- What it touches: fresh plastic mouldings, round or square, 65 to 95 mm across, at up to 80 °C. It must hold them without marks and help to centre them.
- What carries it: a flat metal finger, 20 mm wide and 4.5 thick. Four 3 mm holes lie 13.5 apart along it and 11 across, centred on the pad. Each is 3 mm for the first 2 mm, then 5.2 mm to the back.
- Room: with the gripper open, at least 7.3 mm lies between finger and part, and 1.5 mm of that must stay free.
- Load: 16 N pressing it on to the finger, plus its share of a 0.2 kg part at 3 g. It meets the part a few degrees out of square.
- A worn one is changed by hand, without tools.
- Make 2,000 yearly.

Silicone takes 80 °C with plenty in hand and is soft enough not to mark a fresh part or mind a few degrees of tilt. It is pressed in a two-plate mould that parts at the pad's back, a simple tool that suits 2,000 a year.

The body is 26.5 × 20 × 5 mm. Two crossed vees, 1.8 mm deep, leave four raised corners, so a round part is held on both sides of its centre line and a square one sits on all four. Pyramid teeth at 1.5 mm pitch cover the face. They bring the height to 5.65 mm, which leaves about 1.7 mm free.

Grip presses the pad against the finger, so the pegs only have to keep it in place. Their 4 mm heads squeeze through the 3 mm holes and sit 0.3 mm below the back. Being rubber, they also strip out of the mould without side cores.

The model, in CadQuery:

```python
"""Pad. Origin: the middle of the back."""

import cadquery as cq

LEAD = 0.3  # the straight rim of a peg's head, before it tapers
LEG_W = 20
PEG_ACROSS = 11
PEG_ALONG = 13.5
PEG_D, PEG_NECK_L, PEG_HEAD_D, PEG_TIP_D, PEG_HEAD_L = 3, 2, 4, 2.8, 2.2
PAD_L, PAD_T, PAD_VEE_DEPTH, PAD_VEE_W = 26.5, 5, 1.8, 16.5
GRIP_ROWS, GRIP_PITCH, GRIP_W, GRIP_H, GRIP_SUNK = (17, 13), 1.5, 1.45, 0.85, 0.2


def pad_face(x, y):
    """The pad's thickness under its teeth."""
    return PAD_T - PAD_VEE_DEPTH * max(0, 1 - 2 * min(abs(x), abs(y)) / PAD_VEE_W)


def ridge(plane):
    """A long triangular prism; two of them, crossed, share a pyramid."""
    return (
        cq.Workplane(plane)
        .polyline([(-GRIP_W / 2, 0), (GRIP_W / 2, 0), (0, GRIP_H)])
        .close()
        .extrude(GRIP_W, both=True)
    )


tip = -PEG_NECK_L - PEG_HEAD_L
peg = (
    cq.Workplane("XZ")
    .polyline([
        (0, 0),
        (PEG_D / 2, 0),
        (PEG_D / 2, -PEG_NECK_L),
        (PEG_HEAD_D / 2, -PEG_NECK_L),
        (PEG_HEAD_D / 2, -PEG_NECK_L - LEAD),
        (PEG_TIP_D / 2, tip),
        (0, tip),
    ])
    .close()
    .revolve(360, (0, 0, 0), (0, 1, 0))
)
tooth = ridge("XZ").intersect(ridge("YZ"))
pad = cq.Workplane("XY").box(PAD_L, LEG_W, PAD_T, centered=(True, True, False))

# Two crossed vees centre the part; pyramid teeth cover the whole face
for plane in ("XZ", "YZ"):
    vee = (
        cq.Workplane(plane)
        .polyline([(-PAD_VEE_W / 2, PAD_T), (0, PAD_T - PAD_VEE_DEPTH), (PAD_VEE_W / 2, PAD_T)])
        .close()
        .extrude(PAD_L, both=True)
    )
    pad = pad.cut(vee)

columns, rows = GRIP_ROWS
grid = [
    ((i - (columns - 1) / 2) * GRIP_PITCH, (j - (rows - 1) / 2) * GRIP_PITCH)
    for i in range(columns)
    for j in range(rows)
]
teeth = (
    cq.Workplane("XY")
    .pushPoints([(x, y, pad_face(x, y) - GRIP_SUNK) for x, y in grid])
    .eachpoint(lambda place: tooth.val().moved(place))
)
pegs = (
    cq.Workplane("XY")
    .rarray(PEG_ALONG, PEG_ACROSS, 2, 2)
    .eachpoint(lambda place: peg.val().moved(place))
)

result = pad.union(teeth).union(pegs)
```
